This endless track belt drives and carries one side of a 110 kg robot over paving, kerbs and mud. Positions are x forward from the robot's middle and z up from the floor.
- Drive wheel: 160 mm across at x −356, z 105, with 13 pockets in its rim. The pockets are 13 mm deep and 14 wide at the bottom.
- Road wheels: 76 across at x ±84 and ±228, z 53. Front idler: 76 across at x 417, z 204. Upper rollers: 76 across at x 233, z 192 and x −230, z 159.
- Each small wheel is a pair of rims, 22 mm apart and 62 over both.
- A bought endless cord band, 1,986 × 66 × 1.2 mm, takes the pull and must stay covered.
- Drive pull up to 730 N; side loads in turns.
- −20 to 60 °C.
- 120 a year.

The belt must grip the ground, mesh with the drive wheel and stay on in a turn. Natural rubber is cured round the cord band in a mould that parts in the belt's middle plane, with four slides for the middle of the tread. It is moulded in the shape it takes on its wheels.

The belt is 70 mm wide and 8 thick, with cleats 7 mm high, which fills the 15 mm under the road wheels. Fifty inner horns match the 13 pockets. They are 20 mm wide, so they run between the rims with 1 mm on each side, and 11 high, which leaves 2 mm in the pockets. About six share the drive pull.

Lower blocks stand between the cleats, with slots beside them. The slots stop 1.2 mm short of the cords. The band's edges lie 2 mm inside the rubber, apart from small holes left by the mould's locating pins, which are stopped afterwards.

The model, in CadQuery:

```python
"""Track belt."""

import math
import cadquery as cq

BELT_W = 70
BELT_T = 8
CLEAT_H = 7
HORN_H = 11
HORN_W = 20
CORD = 2.2
CARCASS_T = 1.2
CARCASS_COVER, CARCASS_PIN, MUD_SLOT, MUD_SLOT_DEPTH = 2, 1, (4.5, 11), 4
SPROCKET, SPROCKET_R, SPROCKET_TEETH = (-356, 105), 80, 13
WHEEL_R = 38
WHEEL_Z = WHEEL_R + BELT_T + CLEAT_H
BOGIES = [(-156, 95), (156, 95)]
BOGIE_ARM = 72
BOGIE_DROP = 95 - WHEEL_Z
ROLLERS = [(-230, 159), (233, 192)]
NOSE = (267, 124)
NOSE_LENGTH = 170
NOSE_RISE = 28


def polar(r, degrees, centre=(0, 0)):
    return centre[0] + r * math.cos(math.radians(degrees)), centre[1] + r * math.sin(math.radians(degrees))


def shifted(spots, to, degrees=0):
    """Spots turned about their origin and carried to another."""
    return [polar(p[1], degrees + 90, polar(p[0], degrees, to)) for p in spots]


def across(width):
    """A workplane on the belt's side, from which extruding by the width ends as far beyond its middle."""
    return cq.Workplane("XZ", origin=(0, width / 2, 0))


def bars(section, stations, width):
    """The same section at each station, extruded across the belt."""
    sketch = across(width)
    for at in stations:
        sketch = sketch.polyline(shifted(section, *at)).close()
    return sketch.extrude(width)


BOGIE_AXLES = [(-BOGIE_ARM, -BOGIE_DROP), (BOGIE_ARM, -BOGIE_DROP)]
ROAD_WHEELS = [spot for pivot in BOGIES for spot in shifted(BOGIE_AXLES, pivot)]
IDLER = polar(NOSE_LENGTH, NOSE_RISE, NOSE)


def belt_wraps():
    """Each wheel that bends the belt: centre, radius, and the outward directions at which the belt meets and leaves it."""
    wheels = [(SPROCKET, SPROCKET_R)] + [(c, WHEEL_R) for c in (ROAD_WHEELS[0], ROAD_WHEELS[3], IDLER, ROLLERS[1], ROLLERS[0])]
    leave = [math.degrees(math.atan2(b[1] - a[1], b[0] - a[0]) - math.acos((ra - rb) / math.dist(a, b))) for (a, ra), (b, rb) in zip(wheels, wheels[1:] + wheels[:1])]
    return [(c, r, leave[k - 1], leave[k - 1] + (leave[k] - leave[k - 1]) % 360) for k, (c, r) in enumerate(wheels)]


def belt_loop(out, width):
    """All that lies within the belt's path, taken so far outside the wheels."""
    wraps = belt_wraps()
    c, r, meet, _ = wraps[0]
    sketch = across(width).moveTo(*polar(r + out, meet, c))
    for (c, r, meet, leave), (c2, r2, _, _) in zip(wraps, wraps[1:] + wraps[:1]):
        sketch = (
            sketch
            .threePointArc(polar(r + out, (meet + leave) / 2, c), polar(r + out, leave, c))
            .lineTo(*polar(r2 + out, leave, c2))
        )
    return sketch.close().extrude(width)


def belt_stations(per_pitch=1):
    """Evenly spaced points on the belt's inner face, each with its outward direction; the first is where it meets the sprocket."""
    wraps, legs = belt_wraps(), []
    for (c, r, meet, leave), (c2, r2, _, _) in zip(wraps, wraps[1:] + wraps[:1]):
        legs += [(math.radians(leave - meet) * (r + CORD), c, r, meet, True), (math.dist(polar(r, leave, c), polar(r2, leave, c2)), c, r, leave, False)]
    whole = sum(leg[0] for leg in legs)
    count, stations = per_pitch * round(whole * SPROCKET_TEETH / (2 * math.pi * (SPROCKET_R + CORD))), []
    for k in range(count):
        run = whole * k / count
        for length, c, r, angle, bent in legs:
            if run <= length:
                angle += math.degrees(run / (r + CORD)) * bent
                stations.append((polar(0 if bent else run, angle + 90, polar(r, angle, c)), angle))
                break
            run -= length
    return stations


def carcass_band():
    width = BELT_W - 2 * CARCASS_COVER
    return belt_loop(CORD + CARCASS_T / 2, width).cut(belt_loop(CORD - CARCASS_T / 2, width))


def make_belt():
    """It is drawn and moulded as it lies on its wheels, where a belt maker would cure the same section as a round hoop."""
    top, floor = BELT_T + CLEAT_H, BELT_T - MUD_SLOT_DEPTH
    cleat = [(BELT_T - 3, -9), (top, -6), (top, 6), (BELT_T - 3, 9)]
    block = [(BELT_T - 3, -4.3), (top - 1, -3.5), (top - 1, 3.5), (BELT_T - 3, 4.3)]
    # Four mud slots lie round each cross block. They stop short of the cords, which so stay whole and covered
    slots = [[(out, way * MUD_SLOT[k]) for out, k in ((floor, 0), (top, 0), (top, 1), (floor, 1))] for way in (1, -1)]
    spine = [(floor - 0.5, -16), (top - 2, -16), (top - 2, 16), (floor - 0.5, 16)]
    horn = [(3, -10), (-HORN_H, -4), (-HORN_H, 4), (3, 10)]
    stations = belt_stations(2)

    belt = belt_loop(BELT_T, BELT_W).cut(belt_loop(0, BELT_W))
    for slot in slots:
        belt = belt.cut(bars(slot, stations[1::2], BELT_W / 2))
    belt = (
        belt
        .union(bars(cleat, stations[::2], BELT_W))
        .union(bars(block, stations[1::2], BELT_W / 2))
        .union(bars(spine, stations[1::2], 10))
        .union(bars(horn, stations[::2], HORN_W))
        .cut(carcass_band())
    )
    # Pins in the mould hold the carcass in the middle; their holes are stopped with cold-cure rubber
    pins = (
        across(BELT_W)
        .pushPoints([polar(CORD, degrees, at) for at, degrees in stations[::10]])
        .circle(CARCASS_PIN / 2)
        .extrude(BELT_W)
    )
    return belt.cut(pins)


result = make_belt()
```
